Your link joins the forearm's turning joint to the wrist's bending joint. Datum: bending axis along z, limb's middle at z 0, x toward the hand, mm.

At x -50 is the turning output: 44 diameter, to be centred 1.5 deep, eight M4 threads on a 34 circle, one of them toward +z. A 4.5 cable comes out of its middle. The bending joint is 63 in diameter. Its bearing and gear clamp your link from both sides at z 18.5 and 8.5, centre in a 50 bore, and are held by six M3 on 56, two of them on the y axis.

Bending reaches 30 N m at the turning output, in any direction as the forearm turns. A cover, 67 inside, is held by M3 screws at x -47, z ±30. Make it for 100 a year.

This is a ring and a foot at right angles, 50 mm apart, with accurate bores in both. At 100 a year I mill it from a block of 6061 in three set-ups.

The ring is 10 mm thick and serves as the gear's own housing, so no separate ring is needed. A stem 32 mm wide runs from it to a round foot, 60 mm across and 10 thick. The worst bending is across the stem's thin side: 30,000 / (32 x 10² / 6) = 56 MPa, well inside what 6061 bears. The load peaks where the stem meets the foot, so the stem's corners there have a radius of 6.5 and its inner flat one of 2.

The stem stands over three of the eight output threads. The other five take M4 screws, which a key can reach. A 12 mm hole passes the cable. The foot's rim ends at z ±30, and there the cover's two M3 threads go straight into it.

CAD program (CadQuery, mm):

```python
"""Wrist eye. Here z = 0 is the output face of the bending joint; the limb's middle, the brief's z 0, lies at z -31."""

import math
import cadquery as cq

CLEAR = {2.5: 2.9, 3: 3.4, 4: 4.5, 5: 5.5, 6: 6.6, 8: 9, 10: 11}  # clearance holes
PITCH = {2.5: 0.45, 3: 0.5, 4: 0.7, 5: 0.8, 6: 1, 8: 1.25, 10: 1.5, 12: 1.75}
LEAD = 0.5  # lead-in chamfers


def thread_depth(m):
    """Full depth of a blind tapped hole: two diameters of screw, and room for tip and tap."""
    return math.ceil(2 * m + 4 * PITCH[m])


NOSE = 2.5  # the output stands this far out of its bearing
SPIGOT = 1.5  # depth of every pilot

# Joint 17, at both ends of the link
pcd, m, n = 56, 3, 6  # the long screws: circle, thread, number
pilot = 50  # bore of the gear ring
out_d, out_pcd, out_m = 44, 34, 4  # output: diameter, screw circle, thread
bearing_h, ring_h = 10, 10  # the stack: outer ring, gear ring
ring_top = -NOSE - bearing_h
ring_low = ring_top - ring_h

EYE_ROOT = 6.5
EYE_TOE = 6.6
COVE = 2  # radius between the flat of a stem and its foot, on the links that are bent hardest there

reach = 50
centre = -31  # z of the limb's middle
ring_r = 31.5
half = 16  # of the stem's width
foot_r = 30
foot_t = 10
root = foot_t - reach
CUFF_HOLE = 3  # M3 in the rim of the wrist eye's foot, from the output that carries it

foot = cq.Plane(origin=(-reach, 0, centre), xDir=(0, 0, 1), normal=(1, 0, 0))  # the frame of the output that carries it

# The ring and its stem, with a strip of the foot
stem = (
    cq.Workplane("XY", origin=(0, 0, ring_low))
    .polyline([
        (root - 1, -half - EYE_TOE),
        (root, -half - EYE_TOE),
        (root, -half),
        (0, -half),
        (0, half),
        (root, half),
        (root, half + EYE_TOE),
        (root - 1, half + EYE_TOE),
    ])
    .close()
    .extrude(ring_h)
    .union(cq.Workplane("XY", origin=(0, 0, ring_low)).circle(ring_r).extrude(ring_h))
    .edges("|Z")
    .filter(lambda edge: abs(abs(edge.Center().y) - half) < 0.01)
    .fillet(EYE_ROOT)
)

# The fillet under the stem, whose flat meets its foot at root
bend = COVE * math.sqrt(0.5)
cove = (
    cq.Workplane("XZ")
    .moveTo(root, ring_low)
    .lineTo(root + COVE, ring_low)
    .threePointArc((root + COVE - bend, ring_low - COVE + bend), (root, ring_low - COVE))
    .close()
    .extrude(ring_r, both=True)
    .intersect(stem.translate((0, 0, -COVE)))
)

disc = cq.Workplane(foot).workplane(offset=-SPIGOT).circle(foot_r).extrude(foot_t + SPIGOT)

# The cut that makes a link a gear ring
r = pilot / 2
gear_bore = (
    cq.Workplane("XZ")
    .polyline([
        (0, ring_low),
        (r + LEAD, ring_low),
        (r, ring_low + LEAD),
        (r, ring_top - LEAD),
        (r + LEAD, ring_top),
        (0, ring_top),
    ])
    .close()
    .revolve(360, (0, 0), (0, 1))
)

# The long screws' holes
ring_holes = (
    cq.Workplane("XY", origin=(0, 0, ring_low))
    .polarArray(pcd / 2, 30, 360, n)
    .circle(CLEAR[m] / 2)
    .extrude(ring_h)
)

# The cut for a pilot, with its lead-in
pilot_recess = (
    cq.Workplane("XZ", origin=(-reach - SPIGOT, 0, centre))
    .polyline([(0, 0), (0, out_d / 2 + 0.3), (0.3, out_d / 2), (SPIGOT, out_d / 2), (SPIGOT, 0)])
    .close()
    .revolve(360, (0, 0), (1, 0))
)

foot_holes = (
    cq.Workplane(foot)
    .polarArray(out_pcd / 2, 90, 180, 5)
    .circle(CLEAR[out_m] / 2)
    .extrude(foot_t)
)

eye = (
    stem.union(disc)
    .union(cove)
    .cut(gear_bore)
    .cut(ring_holes)
    .cut(pilot_recess)
    .cut(foot_holes)
    .cut(cq.Workplane(foot).circle(6).extrude(foot_t))
)

# In the rim of the wrist eye's foot, about the limb's middle
depth = thread_depth(3)
for z in (centre + foot_r - depth, centre - foot_r):
    eye = eye.cut(cq.Workplane("XY", origin=(CUFF_HOLE - reach, 0, z)).circle(1.5).extrude(depth))

result = eye
```
